In the base joint of a welding robot, this hollow gear takes the drive from a large wheel to the three crank gears of a reducer, and turns around a fixed cable tube 45 mm in diameter; 300 are needed a year. Heights count from the underside of its lower bearing: that bearing (50 × 62 × 6 mm) lies at 0 to 6, the crank gears (module 1, 42 teeth, 54 mm from the axis, 120° apart) at 8 to 16, the wheel (bore 63 mm, with a keyway for a 6 × 6 × 14 mm key) at 18 to 35, and the upper bearing (60 × 78 × 10 mm) at 35 to 45. It runs in grease at up to 1,140 rpm, carries up to 45 N m, and must go in from above with its lower bearing already fitted.

The centre distance fixes the teeth: 2 × 54 − 42 = 66 at module 1. The crank gears leave a 64 mm opening between their tips, so the 62 mm lower bearing passes through and the teeth then slide into mesh.

At 45 N m each crank gear takes 45 / 0.033 / 3 = 455 N over 8 mm of face. The gear is 42CrMo4, turned and hobbed, with hardened teeth. Its own face is 11.5 mm wide, which covers the crank gears with room at both ends.

The teeth end in a shoulder at 18 mm, where the wheel sits. The journals are ground 0.012 mm over 50 and 60 mm, so the inner rings are a press fit. The 46.5 mm bore clears the fixed tube by 0.75 mm all round.

The key seat is 3.5 mm deep and leaves 4.75 mm of wall. On the key's 8 mm of straight flank the pressure is 45,000 / 31.5 / (8 × 3.5) = 51 MPa in the seat, and 45,000 / 31.5 / (8 × 2.5) = 71 MPa in the wheel, which the key enters by only 2.5 mm.

The part in build123d (millimetres):

```python
"""Centre gear. Its lower bearing passes between the reducer's crank gears."""

import math
from collections import namedtuple
from functools import cache
from build123d import *

FIT = 0.04  # comes off a spigot or shaft that is pushed in by hand
TIGHT = 0.012
LEAD = 0.5  # lead-in chamfer
BACKLASH = 0.04  # comes off each gear's teeth
KEY, KEY_PROUD = 6, 2.5  # the wheel's key: width and height, and how far it stands out of its seat
J1_CARRIER_TOP = 166
CENTRE_TEETH = 66
J1_WHEEL_Z = 178
J1_WHEEL_SEAT = 63
J1_TOP_BEARING_Z = 195
TUBE = 45
Bearing = namedtuple("Bearing", "bore outside width")
B6710 = Bearing(50, 62, 6)
B6812 = Bearing(60, 78, 10)


def on_x(x, way=1, y=0, z=0):
    return Plane((x, y, z), x_dir=(0, 1, 0), z_dir=(way, 0, 0))


def on_z(z, way=1, x=0, y=0):
    return Plane((x, y, z), x_dir=(1, 0, 0), z_dir=(0, 0, way))


def polar(r, angle):
    return r * math.cos(math.radians(angle)), r * math.sin(math.radians(angle))


def prism(plane, face, height, taper=0, mode=Mode.ADD):
    extrude(plane * face, amount=height, dir=plane.z_dir, taper=taper, mode=mode)


def spun(plane, corners, mode=Mode.ADD):
    """Revolves corners (r, z) about the plane's normal."""
    section = Face(Wire.make_polygon([plane.from_local_coords((r, 0, z)) for r, z in corners]))
    revolve(section, Axis(plane.origin, plane.z_dir), mode=mode)


FEATURES = []


def feature(kind, plane, **sizes):
    FEATURES.append(dict(kind=kind, plane=plane, **sizes))


def pocketed(plane, area, depth):
    prism(plane.offset(-depth), area, depth, mode=Mode.SUBTRACT)
    feature("pocket", plane, area=area, depth=depth)


def steps_to_corners(steps, start):
    """Corners (r, z) of a row of steps (diameter, z at which it ends)."""
    return [(d / 2, z) for (d, end), begin in zip(steps, [start, *(z for _, z in steps)]) for z in (begin, end)]


def chamfered(corners, lead):
    """The section with a lead-in on each outside corner."""
    out = []
    for before, corner, after in zip([corners[-1], *corners], corners, [*corners[1:], corners[0]]):
        back, on = Vector(before) - Vector(corner), Vector(after) - Vector(corner)
        if corner[0] > 3 and on.cross(back).Z > 0 and min(back.length, on.length) > 1.5 * lead:
            out += [tuple(Vector(corner) + way.normalized() * lead)[:2] for way in (back, on)]
        else:
            out.append(corner)
    return out


def turned(outside, bore=None, start=0, lead=LEAD):
    """A turned body along z; outside and bore are steps (diameter, z at which it ends)."""
    inside = steps_to_corners(bore or [(0, outside[-1][1])], start)
    corners = chamfered(steps_to_corners(outside, start) + inside[::-1], lead)
    spun(Plane.XY, corners)
    feature("turn", Plane.XY, corners=corners, outside=outside, bore=bore, start=start)


def flank(module, teeth):
    """Points (radius, angle from the tooth's middle) up one involute flank of 20 degrees."""
    pitch_r, pressure = module * teeth / 2, math.radians(20)
    base_r, involute = pitch_r * math.cos(pressure), lambda a: math.tan(a) - a
    half = (math.pi * module / 2 - BACKLASH) / (2 * pitch_r) + involute(pressure)
    low, high = max(base_r, pitch_r - 1.25 * module), pitch_r + module
    return [(r, math.degrees(half - involute(math.acos(base_r / r)))) for r in (low, (low + high) / 2, high)]


@cache
def gear_face(module, teeth, tip=0):
    """A spur gear's outline, a tooth on +x; tip draws the teeth on past the blank."""
    (low, middle, high), root = flank(module, teeth), module * (teeth / 2 - 1.25)
    edges = []
    for k in range(teeth):
        at = lambda r, angle: Vector(polar(r, 360 * k / teeth + angle))
        for side in (-1, 1):
            edges.append(Edge.make_three_point_arc(*(at(r, side * angle) for r, angle in (low, middle, high))))
            if low[0] > root + 0.01:
                edges.append(Edge.make_line(at(root, side * low[1]), at(low[0], side * low[1])))
        top = [at(high[0], -high[1]), *([at(high[0] + tip, 0)] if tip else []), at(high[0], high[1])]
        edges += [Edge.make_line(a, b) for a, b in zip(top, top[1:])]
        edges.append(Edge.make_line(at(root, low[1]), at(root, 360 / teeth - low[1])))
    face = Face(Wire(edges))
    return face if face.normal_at().Z > 0 else -face


def hobbed(module, teeth, z0, z1):
    gaps = Face(Wire.make_circle(module * (teeth / 2 + 2)), [gear_face(module, teeth).outer_wire()])
    prism(on_z(z0), gaps, z1 - z0, mode=Mode.SUBTRACT)
    feature("hob", Plane.XY, module=module, teeth=teeth, z0=z0, z1=z1)


def key_face(width, length):
    with BuildSketch() as sketch:
        SlotOverall(length, width, rotation=90)
    return sketch.face()


def key_seated(d, z, width, length, depth):
    """The seat of a form A key, on the +x side of a shaft."""
    pocketed(on_x(d / 2, z=z), key_face(width, length), depth)


CENTRE_GEAR_Z = J1_CARRIER_TOP - B6710.width
J1_WHEEL_HUB = J1_TOP_BEARING_Z - J1_WHEEL_Z

teeth, wheel = B6710.width + 0.5, J1_WHEEL_Z - CENTRE_GEAR_Z
end = wheel + J1_WHEEL_HUB + B6812.width
with BuildPart() as gear:
    turned([(B6710.bore + TIGHT, B6710.width), (53.5, teeth), (CENTRE_TEETH + 2, wheel), (J1_WHEEL_SEAT - FIT, wheel + J1_WHEEL_HUB), (B6812.bore + TIGHT, end)], [(TUBE + 1.5, end)])
    hobbed(1, CENTRE_TEETH, teeth, wheel)
    key_seated(J1_WHEEL_SEAT, wheel + J1_WHEEL_HUB / 2, KEY, 14, KEY - KEY_PROUD)

result = gear.part
```
